Face of a keypad on a sloped steel panel. Positions are in mm from the middle of the panel's lower edge, across then up.

- Five key caps 20 × 20 at (-40, 60.5), (18.5, 77), (-1, 45.5), (38, 45.5), (77, 45.5); two 20 × 13 at (64.5, 129) and (64.5, 108.5). Corner radius 3. They stand 1.6 above the steel and travel 0.55.
- A display pane 38 × 18 × 0.5 at (-1, 118.5), lying on the steel.
- Six lamp holes of 3.4 in the steel at -89 across, heights 123.5, 112.5, 77, 66, 55 and 44.
- Flush fastener ends at (-62, 92), (44, 92) and (18.5, 26), to be hidden.
- Screw heads 5.7 across at ±110, heights 17 and 167, which must stay free.
- Workshop dirt and gloves. 400 a year.

The face has to be wiped clean and hide three fastener ends, so one sheet of self-adhesive PET covers the field. A simple cutting die makes outline and openings in one stroke.

At 213 × 143 mm the film takes in all keys and lamps and still clears the four screw heads. It is 0.5 mm thick, level with the display pane. A pressed key then still stands 1.6 - 0.55 - 0.5 = 0.55 mm proud, so a glove can't push it under the film's edge.

Key openings are 0.3 mm larger all round than the caps, with corners to match. The pane's opening has only 0.1 mm a side, as nothing moves there. Lamp holes are 3.2 mm, slightly smaller than those in the steel, so that the film hides the metal edge.

The model, in CadQuery:

```python
"""Overlay."""

import cadquery as cq

PAD_S, PAD_SIZE, PAD_T = 92, (213, 143), 0.5
KEY = (20, 20)
STEP_KEY = (20, 13)
KEY_CORNER = 3
KEY_PLAY = 0.3
KEYS = [(-40, 60.5), (18.5, 77), *[(38 + 39 * k, 45.5) for k in (-1, 0, 1)]]
STEP_KEYS = [(64.5, 129), (64.5, 108.5)]
DISPLAY_AT, DISPLAY = (-1, 118.5), (38, 18)
LAMPS = [*[(-89, 123.5 - 11 * k) for k in range(2)], *[(-89, 77 - 11 * k) for k in range(4)]]

overlay = (
    cq.Workplane("XY")
    .center(0, PAD_S)
    .rect(*PAD_SIZE)
    .extrude(PAD_T)
    .edges("|Z")
    .fillet(1)
)

for spots, (w, h) in ((KEYS, KEY), (STEP_KEYS, STEP_KEY)):
    openings = (
        cq.Workplane("XY")
        .pushPoints(spots)
        .rect(w + 2 * KEY_PLAY, h + 2 * KEY_PLAY)
        .extrude(PAD_T)
        .edges("|Z")
        .fillet(KEY_CORNER + KEY_PLAY)
    )
    overlay = overlay.cut(openings)

display = (
    cq.Workplane("XY")
    .center(*DISPLAY_AT)
    .rect(DISPLAY[0] + 0.2, DISPLAY[1] + 0.2)
    .extrude(PAD_T)
)
lamps = cq.Workplane("XY").pushPoints(LAMPS).circle(1.6).extrude(PAD_T)

result = overlay.cut(display).cut(lamps)
```
